- Locks the door of a wafer box in its frame, and first pulls it home. Four per box, 400,000 a year.
- Datum: door face for depths (inward); y points out toward the door's edge at y = 153.5.
- Driven by an arm 26 wide, with notches 4.4 wide for a hinge at y = 116 latched, 14.5 deep. The arm's side walls stand at x ±10.5 to ±13. It draws back 9.5 mm, and the tip must then lie inside the door's edge.
- It leaves the door through a port at y = 141: 18.1 wide, 7.5 high, with its inner sill 17.9 deep.
- Frame pocket: from y = 154 to 164, 21 wide; its front wall ends 6.3 deep.
- The door may stand 8 mm proud when the latch starts, against 25 N a tip at the end.
- A 30 g drop puts 235 N on the end, at y = 154, and up to 310 N if the packing leaves the door's face free.
- Dry running, no metal, 70 °C.

A straight bolt could lock the door but not pull it in, so the tip is a cranked lever that rocks on its hinge. Its nose, chamfered by 2.8 mm over 4.5 mm, finds the pocket while the door stands proud. Pushed further, the crank climbs the port's sill by 4.6 mm and swings the nose against the pocket's front wall, which draws the door home. The crank is steepest at its outer end, where the load is still light, and flattens toward the latched position.

Latched, the end lies at y = 161, 7 mm into the frame. Drawn back, it is 2 mm inside the door's edge.

The drop settles the section. 235 N acts 12.4 mm beyond the sill, or 2.9 N m. A body 17.5 x 7 mm with a 3 mm back and three ribs sees about 37 MPa there. The steep part of the crank is only 5.1 mm thick across its slope and sees about 40 MPa. At 310 N that becomes about 53 MPa, close to acetal's yield of about 65 MPa at room temperature and past the 45 MPa or so that it keeps at 70 °C. So the tip as drawn misses the hot drop with the door's face free, and the flutes must go: a solid tip sees about 30 MPa at 310 N. It still needs a drop test, at 70 °C too.

Acetal slides dry, and injection moulding includes the 4 mm hinge pins. The flutes between the ribs keep the walls even; without them the 7 mm body needs a wide gate and a long hold against voids.

The model, in build123d:

```python
"""Latch tip. A cranked, ribbed lever. Going out, its nose finds the frame while the door stands up to 8 proud; the crank then climbs the sill
of the door's port and levers the door home. Coming in, the port's front edge presses it back.
Drawn latched. z = 0 is the door's face and z points out of the box, so depths are negative."""

from math import radians, tan
from build123d import *

SHEET = 3
FLOOR = 22
ARM_W = 26
HINGE_Y, HINGE_Z, HINGE_D = 116, 14.5, 4
TIP_W, TIP_T, TIP_END, NOSE_Z, NOSE = 17.5, 7, 161, 6.3, (4.5, 2.8)
CRANK = [(141.6, 4.6), (145.6, 3.2), (149, 0)]  # y, and drop behind the nose: steep while the wafers slide, flat while they are clamped
SILL = -NOSE_Z - CRANK[0][1] - TIP_T
SIDES = (1, -1)


def frustum(start, end):
    """A drafted block between two level rectangles, each (x0, x1, y0, y1, z)."""
    (x0, x1, y0, y1, z0), (u0, u1, v0, v1, z1) = sorted([(*sorted(r[:2]), *sorted(r[2:4]), r[4]) for r in (start, end)], key=lambda r: r[4])
    with BuildPart() as part:
        with Locations(Pos(x0, y1, z0) * Rot(X=90)):
            add(Solid.make_wedge(x1 - x0, z1 - z0, y1 - y0, u0 - x0, y1 - v1, u1 - x0, y1 - v0))
    return part.part


def block(x0, x1, y0, y1, z0, z1, draft=1):
    """A rib, boss or pocket that narrows from z0 to z1."""
    d = abs(z1 - z0) * tan(radians(draft))
    (x0, x1), (y0, y1) = sorted((x0, x1)), sorted((y0, y1))
    return frustum((x0, x1, y0, y1, z0), (x0 + d, x1 - d, y0 + d, y1 - d, z1))


def tip_body():
    """The tip's outline from the side: a tail, the crank, and a chamfered nose."""
    top, (run, drop), r = [(y, -NOSE_Z - z) for y, z in CRANK], NOSE, HINGE_D / 2
    under = [(CRANK[0][0] - 4, SILL), *[(y, z - TIP_T) for y, z in top], (CRANK[-1][0] + 5, -NOSE_Z - TIP_T)]
    with BuildPart() as part:
        with BuildSketch(Plane.YZ):
            Polygon((HINGE_Y, r - HINGE_Z), *top, (TIP_END - run, -NOSE_Z), (TIP_END, -NOSE_Z - drop), (TIP_END, -NOSE_Z - drop - 1.2),
                    *reversed(under), (HINGE_Y, -r - HINGE_Z), align=None)
        extrude(amount=TIP_W, both=True)
    return part.part


def tip_flutes():
    """Two pockets that leave three ribs under the tip's back."""
    return [Pos(Z=-SHEET) * tip_body() & block(s * 1.3, s * (TIP_W / 2 - 2.8), HINGE_Y + 4, TIP_END, -FLOOR, 0) for s in SIDES]


with BuildPart() as part:
    add(tip_body())
    with BuildSketch(Plane.XY.offset(-HINGE_Z)):
        Rectangle(TIP_W, 4 * TIP_END)
    extrude(amount=HINGE_Z, both=True, taper=1, mode=Mode.INTERSECT)
    add(tip_flutes(), mode=Mode.SUBTRACT)
    with Locations((0, HINGE_Y, -HINGE_Z)):
        Cylinder(HINGE_D / 2, ARM_W - 0.4, rotation=(0, 90, 0))

result = part.part
```
